- Passes a door motor's turn to the second door leaf, in the opposite sense.
- Datum: its own axis, z 0 on the 14 mm collar that it stands on; mm.
- Driving gear: steel, 75 away, module 1.5, 50 teeth, 20°, z 0 to 8, teeth thinned by 0.12. Ratio 1:1.
- Runs on a fixed 7.95 mm journal. A steel deck lies above at z 9.
- A link hangs on a shoulder screw, M4 × 8, entered from below at radius 28. With the door shut, the screw stands 15° anticlockwise from the line to the driving gear, seen from above, with a tooth gap on that line.
- A 6 × 3 magnet faces down, opposite the screw at radius 28, over a switch.
- Swings 100°; worst case 2.2 N·m, 137 N at the link.
- Indoors, without grease, near guests; 2,000 a year, two per robot.

Near guests and without grease, nylon on steel runs quietly, so the gear is PA6. The ratio and the 75 mm spacing fix 50 teeth of module 1.5. Hobbing a turned blank needs no mould for 2,000 a year.

At 2.2 N·m the teeth carry 59 N. Over 8 mm of width that is 59 / (8 × 1.5 × 0.41) = 12 MPa at the root, which is low for nylon.

The teeth are thinned by 0.12 mm like the steel ones. The 0.24 mm of backlash lets the nylon take up moisture: 0.3 mm of growth in radius would use 0.22.

A boss, 16 mm across and 0.7 high, faces the deck with 0.3 mm of end play. It limits lift and keeps the rest of the face off the steel. The screw's hole is tapped through the full 8 mm, and the magnet sits in a 3 mm pocket, flush with the underside.

The part in build123d (millimetres):

```python
"""Idler gear."""

from math import atan2, cos, degrees, pi, radians, sin, sqrt, tan
from build123d import *

SIDES = (1, -1)
UP = (0, 0, 1)
DOWN = (0, 0, -1)
CRANK_R = 28
CRANK_ANGLE = 165
MODULE = 1.5
TEETH = 50
GEAR_W = 8
BACKLASH = 0.12
STUD_D = 8
GEAR_X = MODULE * TEETH / 2
LEAD_IN = 0.5


def polar(r, angle):
    return Vector(r * cos(radians(angle)), r * sin(radians(angle)))


def peg(at, way, d, length, draft=0):
    """A round body that starts at diameter d and widens by draft."""
    place = Plane(at, z_dir=way)
    if not draft:
        return Solid.make_cylinder(d / 2, length, place)
    return Solid.make_cone(d / 2, d / 2 + length * tan(radians(draft)), length, place)


def gear_outline():
    """Involute teeth of 20 degrees, the first on +x."""
    pitch, base = GEAR_X, GEAR_X * cos(radians(20))
    root, tip = pitch - 1.25 * MODULE, pitch + MODULE

    def half(r):
        involute = [sqrt(q**2 / base**2 - 1) - atan2(sqrt(q**2 - base**2), base) for q in (pitch, r)]
        return degrees((pi * MODULE / 2 - BACKLASH) / (2 * pitch) + involute[0] - involute[1])

    with BuildSketch() as sketch:
        with BuildLine():
            for k in range(TEETH):
                a, b = 360 * k / TEETH, 360 * (k + 1) / TEETH
                for s in SIDES:
                    ThreePointArc(*[polar(r, a + s * half(r)) for r in (root, pitch, tip)])
                Line(polar(tip, a - half(tip)), polar(tip, a + half(tip)))
                Line(polar(root, a + half(root)), polar(root, b - half(root)))
        make_face()
    return sketch.sketch


IDLER_PIN = polar(CRANK_R, 180 - CRANK_ANGLE - 180 / TEETH)
IDLER_HUB, MAGNET = (16, 0.7), (6, 3)

with BuildPart() as part:
    extrude(gear_outline(), GEAR_W, dir=UP)
    add(peg((0, 0, GEAR_W), UP, *IDLER_HUB))
    with Locations(Plane((0, 0, 0), z_dir=DOWN)):
        CounterSinkHole(STUD_D / 2 + 0.05, STUD_D / 2 + LEAD_IN, counter_sink_angle=90)
    with Locations(IDLER_PIN):
        Hole(4 / 2)
    add(peg(-IDLER_PIN, UP, MAGNET[0] + 0.1, MAGNET[1]), mode=Mode.SUBTRACT)

result = part.part
```
